Design the link from elbow to wrist of a vacuum wafer arm. The elbow's axis is the origin, the wrist's pivot is at (100, 0), and heights start at the underside of the elbow's backing disc.

- Elbow: the disc is 56 mm across and 5 mm thick. A 7.97 mm shaft passes through, with a 23 mm head from height 11 upward. Three M3 screws at 8 mm radius, evenly spaced from (8, 0), join all three; a 3 mm dowel at (-8, 0) sets the angle.
- Wrist: a pin with an 8.03 mm seat is pressed in from below, with an 11 mm head under height 5. The wrist's housing swings above height 12.
- Another link swings below height -1. Its cable clamp rises past this link, on the elbow's +y side and behind it, and comes within 29.4 mm of the elbow's axis.
- A parallel link keeps to the +y side. The centre of its boss, 11 mm in radius, comes within 15.6 mm of the centre line, 45 mm out. Both links need the same length.
- Load: 3.5 N m about the elbow; wrist, blade and wafer, some 0.25 kg, overhang the far end.
- Vacuum; 300 a year.

The overhung blade bends and twists this link, and any sag shows at the wafer, so stiffness counts and weight should stay low.

Between the moving parts above and below there is room for 11 mm, and the link uses it between its ends. At each end it thins to 6 mm: a 57 mm recess takes the disc, and a 26 mm one the pin's head. The parallel link bars the +y side, where the edge runs only 3 mm from the centre line and clears the boss by about 1.6 mm. The width therefore goes the other way, to about 38 mm from the centre line at the deepest corner. A pocket from below, 8 mm deep, leaves a 3 mm skin with walls round it.

The narrowest place is beside the disc, where a notch on the -y side leaves a neck about 9 mm wide and 11 mm deep. The 3.5 N m put 35 N on the wrist, 63 mm from the neck: 2.2 N m, or about 15 MPa, which 6061 bears easily. But the neck gives away stiffness where all the bending and twist pass, and nothing stands in the notch. It should be filled to the full 11 mm, outside the disc's recess, for about 6 g.

It is milled from 6061 plate, stepped side first. The two 8 mm bores are held in position within 0.04 mm, because a difference in length from the parallel link would turn the wafer. The dowel hole is a press fit at 2.98 mm.

CAD program (CadQuery, mm):

```python
"""Outer link. Wide on the side away from the parallel link, and deeper between its two ends."""

from math import cos, radians, sin, sqrt
import cadquery as cq


def polar(r, angle, about=(0, 0)):
    return (about[0] + r * cos(radians(angle)), about[1] + r * sin(radians(angle)))


def circle_of(r, count, first=0):
    return [polar(r, first + k * 360 / count) for k in range(count)]


CLEAR = {2.5: 2.9, 3: 3.4, 4: 4.5, 5: 5.5}
TIGHT = 0.02
DOWEL_D = 3
DOWEL_TIGHT = DOWEL_D - TIGHT
LEAD_IN = 0.3
CORNER = 3.5  # corners of the lightening pocket
LINK_L = 100
DISC_D = 56
DISC_T = 5
OUTER_T = 6
BOSS_R = 11
OUTER_EDGE = 3  # 1.6 clear of the parallel link's boss where it comes nearest
CAP_SCREWS = circle_of(8, 3)
CAP_DOWEL = polar(8, 180)
PIN_SEAT_D = 8
ENDS = [(0, 0), (LINK_L, 0)]


def near(x, y, z):
    return cq.selectors.NearestToPointSelector((x, y, z))


def outline(height, *corners):
    """A plate through corners (x, y) or (x, y, radius)."""
    plate = cq.Workplane("XY").polyline([c[:2] for c in corners]).close().extrude(height)
    for c in corners:
        if len(c) > 2:
            plate = plate.edges(near(c[0], c[1], height / 2)).fillet(c[2])
    return plate


r, t = DISC_D / 2, DISC_T + OUTER_T
part = (
    outline(t, (0, 0), (20, 12), (31, 12, 4), (38, OUTER_EDGE, 10), (LINK_L, OUTER_EDGE), (LINK_L + 7, -7), (74, -38.5, 8), (32.5, -34.3),
            (22.3, -29.8), (38, -5, 2.6), (20, 0))
    .union(cq.Workplane("XY").circle(r).extrude(t))
    .union(cq.Workplane("XY").center(*ENDS[1]).circle(BOSS_R).extrude(t))
)

# The corners that a cutter would leave round: two beside the disc, one beside the boss
for x, y in [(sqrt(r**2 - 12**2), 12), (27.9, -2.2), (LINK_L - sqrt(BOSS_R**2 - OUTER_EDGE**2), OUTER_EDGE)]:
    part = part.edges(near(x, y, t / 2)).fillet(2.1)

part = (
    part.cut(cq.Workplane("XY").circle((DISC_D + 1) / 2).extrude(DISC_T))
    .cut(cq.Workplane("XY").center(*ENDS[1]).circle(BOSS_R + 2).extrude(DISC_T))
    .cut(outline(t - 3, (32, -29, CORNER), (72, -33.5, CORNER), (84, -20, CORNER), (84, -2, CORNER), (45, -2, CORNER)))  # lightening pocket
)

part = (
    part.faces(">Z").workplane(origin=(0, 0, t))
    .pushPoints(ENDS).hole(PIN_SEAT_D)
    .pushPoints(CAP_SCREWS).hole(CLEAR[3])
    .pushPoints([CAP_DOWEL]).hole(DOWEL_TIGHT)
)

# Lead-ins of the pin seats, on top at the disc and underneath at the boss
part = part.edges(near(0, 0, t)).chamfer(LEAD_IN)
part = part.edges(near(LINK_L, 0, DISC_T)).chamfer(LEAD_IN)

result = part
```
